- Upper outrigger on the left of a hoverbike's middle truss; a propeller motor hangs under it.
- Distances are outward from the craft's centre line.
- It lies on a 30 mm wide 6061 rail centred at 370. A 30 mm square brace, leaning 20° outward, meets its underside centred at 228.
- The motor's plate, 56 mm along the arm and 50 wide, sits under it at 750, with two M5 threads at 729 and 771. Bolts come from above.
- Three 5 mm motor cores come up 40 mm inboard of the motor and must run hidden, leaving inboard of the rail. Their grommets need 20 mm holes.
- An M4 screw holds a switch panel on the rear face, at 259 and half height.
- Load: 200 N upward at 750. Welded 6061 is allowed 110 MPa.
- Indoors, dry. Five a year.

A square tube gives flat faces for the motor, the rail and the panel, and its inside is the cable duct. I saw 6061-T6, 30 x 30 x 2, to run from 210 to 790: the inner end just covers the brace, and the outer end passes the motor plate by 12 mm.

Both 20 mm cable holes are in the underside. One is at 709.5, just clear of the plate; the other is at 335, 10 mm clear of the rail. That second hole is the weakest section. The moment there is 200 N × 380 mm × 107/142 = 57 N m, on 1,100 mm³, so 52 MPa.

Each motor bolt has an 8 mm hole in the top wall and 5.5 mm in the bottom one. A sleeve can enter from above and stand on the bottom wall, so the bolt can't flatten the tube. A 6 mm hole in the rear face takes a flush M4 rivet nut.

CAD program (build123d, mm):

```python
"""Left middle arm, drawn upside down: +Z is its underside, -Y its rear face, and x runs outward from the craft's centre line."""

from build123d import *

SIDES = (-1, 1)
STAND = (Align.CENTER, Align.CENTER, Align.MIN)
CLEAR = {2.5: 2.7, 3: 3.4, 4: 4.5, 5: 5.5, 6: 6.6}  # clearance holes
RIVET_NUT_D = 6
TUBE, WALL = 30, 2
CROSS_WALL = 3  # the front and rear trusses have no tie, so their cross tubes bear the bending alone
HALF = TUBE / 2
RAIL_Y = 370
DEPTH = 230
GAP = DEPTH - TUBE
TRUSS_PITCH = 800
NOSE_X, ROTOR_Y, OVERHANG = -1520, 750, 40
TAIL_X = TRUSS_PITCH + 25
ARM_ROOT = 210
SEAT_RAIL_Y = 75
VENT = 3  # lets the air out of a closed tube while it is welded
SLEEVE_HOLE = 8
GROMMET_HOLE = 20
LEAD_IN = 40.5
RAIL_EXIT_X, CROSS_EXIT_Y = -1055, 335  # where a motor's cores leave their tube
GUARD_SCREW_X = (-1020, -850, -600, -330, -50, 50, 290, 520, 750)
PLATE_BOLT_X = 21
CASE_Y = 250
CASE_BOLT_Y = 65
GEAR_Y = 196
COLUMN_PITCH = 63
PANEL_SCREW_Y = (GEAR_Y - COLUMN_PITCH, GEAR_Y + COLUMN_PITCH)  # both in the cross tube, the inner one in the tie, the outer one in the arm
SEAT_BOLT_X = (-335, -225)
CONSOLE_BOLT_Y = (-150, -50, 50, 150)


def wall_hole(x, side, d, y=0):
    """A hole at x in the wall that faces "+Z", "-Z", "+Y" or "-Y"."""
    way = Vector(0, side[1] == "Y", side[1] == "Z") * (1 if side[0] == "+" else -1)
    return tuple(Vector(x, y, 0) + way * HALF), tuple(-way), d


def sleeve_holes(*places):
    """For through bolts that hold something on the +Z wall."""
    return [hole for x in places for hole in (wall_hole(x, "-Z", SLEEVE_HOLE), wall_hole(x, "+Z", CLEAR[5]))]


def motor_holes(x, inboard, exit_x):
    """Two bolts for a motor on the +Z wall, and its lead's way in and out."""
    return [*sleeve_holes(x - PLATE_BOLT_X, x + PLATE_BOLT_X), wall_hole(x + inboard * LEAD_IN, "+Z", GROMMET_HOLE), wall_hole(exit_x, "+Z", GROMMET_HOLE)]


RAIL_ENDS, CROSS_END = (NOSE_X - OVERHANG, TAIL_X), ROTOR_Y + OVERHANG
RAIL_HOLES = motor_holes(NOSE_X, 1, RAIL_EXIT_X)
ARM_HOLES = motor_holes(ROTOR_Y, -1, CROSS_EXIT_Y)
CROSS_HOLES = ARM_HOLES + motor_holes(-ROTOR_Y, 1, -CROSS_EXIT_Y)
VENT_HOLE = [wall_hole(0, "+Z", VENT)]
TUBES = {  # ends, holes, holes that are drilled after welding, through what they hold, and the wall if it is thicker
    "Lower rail": (RAIL_ENDS, RAIL_HOLES, []),
    "Left upper rail": (RAIL_ENDS, RAIL_HOLES, [wall_hole(x, "+Y", RIVET_NUT_D) for x in GUARD_SCREW_X]),
    "Right upper rail": (RAIL_ENDS, RAIL_HOLES, [wall_hole(x, "-Y", RIVET_NUT_D) for x in GUARD_SCREW_X]),
    "Cross tube": ((-CROSS_END, CROSS_END), CROSS_HOLES, [], CROSS_WALL),
    "Middle cross tube": ((-CROSS_END, CROSS_END), CROSS_HOLES, [wall_hole(s * y, "-Y", RIVET_NUT_D) for s in SIDES for y in PANEL_SCREW_Y]),
    "Arm": ((ARM_ROOT, CROSS_END), ARM_HOLES, []),
    "Left middle arm": ((ARM_ROOT, CROSS_END), ARM_HOLES, [wall_hole(PANEL_SCREW_Y[1], "-Y", RIVET_NUT_D)]),
    "Right middle arm": ((ARM_ROOT, CROSS_END), ARM_HOLES, [wall_hole(PANEL_SCREW_Y[1], "+Y", RIVET_NUT_D)]),
    "Post": ((-(GAP - TUBE) / 2, (GAP - TUBE) / 2), VENT_HOLE, []),
    "Nose post": ((-GAP / 2, GAP / 2), VENT_HOLE, []),
    "Nose bar": ((HALF - RAIL_Y, RAIL_Y - HALF), sleeve_holes(*CONSOLE_BOLT_Y), []),
    "Seat rail": ((-TAIL_X, TAIL_X - TRUSS_PITCH), [], sleeve_holes(*SEAT_BOLT_X)),
    "Bearer": ((SEAT_RAIL_Y + HALF, RAIL_Y - HALF), [wall_hole(CASE_Y, "-Z", VENT)], [wall_hole(CASE_Y + s * CASE_BOLT_Y, "+Z", RIVET_NUT_D) for s in SIDES]),
}


def square_tube(ends, holes, later=(), wall=WALL):
    """In a thicker wall a seat is sunk opposite each sleeve's hole, so that one sleeve fits all tubes"""
    with BuildPart() as tube:
        with BuildSketch(Plane.YZ.offset(ends[0])):
            Rectangle(TUBE, TUBE)
            Rectangle(TUBE - 2 * wall, TUBE - 2 * wall, mode=Mode.SUBTRACT)
        extrude(amount=ends[1] - ends[0])
        for mouth, way, d in (*holes, *later):
            with Locations(Plane(mouth, z_dir=way)):
                Cylinder(d / 2, TUBE - WALL if d == SLEEVE_HOLE else wall, align=STAND, mode=Mode.SUBTRACT)
    return tube.part


result = square_tube(*TUBES['Left middle arm'])
```
